Background: cables to a robot track run across the workshop floor under an upturned sheet-steel channel. Four of these parts fix the channel to the floor, two on each side.

Requirements:
- The channel is 240 mm wide and 90 mm high, of 2 mm steel. Its side walls are flat up to 86 mm. The part is welded to the outside of a wall.
- Two M8 floor screws hold each part, and a socket spanner must reach them past the channel.
- Somebody may kick the channel with 1 kN at its top edge.
- The part should not stick out more than 50 mm, as people walk there.
- Oil and scale lie on the floor.

An angle does this job: one leg against the wall, one on the floor. It is laser-cut from 4 mm S235, folded once, and painted after welding.

The upright is 85 mm high, so it stays on the flat of the wall, just under the channel's bend. At 170 mm long it spreads the weld over the thin 2 mm sheet.

The floor leg is 42 mm wide. Its two 9 mm holes are 120 mm apart and 28 mm from the wall, which leaves 24 mm beside the upright for a socket.

The channel is open below and its roof is thin, so a 1 kN kick at 90 mm mostly bends the feet at their folds. If the foot under the kick took all of it, that would be 1,000 x 0.09 = 90 Nm, or about 200 MPa in its section of 170 x 4 mm. S235 yields at 235 MPa, so the foot holds. Over the 28 mm from the wall to the screws the same 90 Nm pulls with 3.2 kN, so each floor screw must hold 1.6 kN.

The part in CadQuery (millimetres):

```python
"""Duct foot."""

import cadquery as cq

DUCT_FOOT_T = 4
CLEARANCE = {3: 3.4, 4: 4.5, 5: 5.5, 6: 6.6, 8: 9, 10: 11, 12: 13.5, 16: 17.5, 20: 22, 24: 26}

part = (
    cq.Workplane("XZ")
    .polyline([(0, 0), (42, 0), (42, DUCT_FOOT_T), (DUCT_FOOT_T, DUCT_FOOT_T), (DUCT_FOOT_T, 85), (0, 85)])
    .close()
    .extrude(170 / 2, both=True)
    .edges(cq.selectors.NearestToPointSelector((DUCT_FOOT_T, 0, DUCT_FOOT_T)))
    .fillet(DUCT_FOOT_T)
    .edges(cq.selectors.NearestToPointSelector((0, 0, 0)))
    .fillet(2 * DUCT_FOOT_T)
)

# Clearance holes under screw heads
part = (
    part.copyWorkplane(cq.Workplane("XY", origin=(28, 0, DUCT_FOOT_T)))
    .pushPoints([(0, -120 / 2), (0, 120 / 2)])
    .hole(CLEARANCE[8], DUCT_FOOT_T)
)

result = part
```
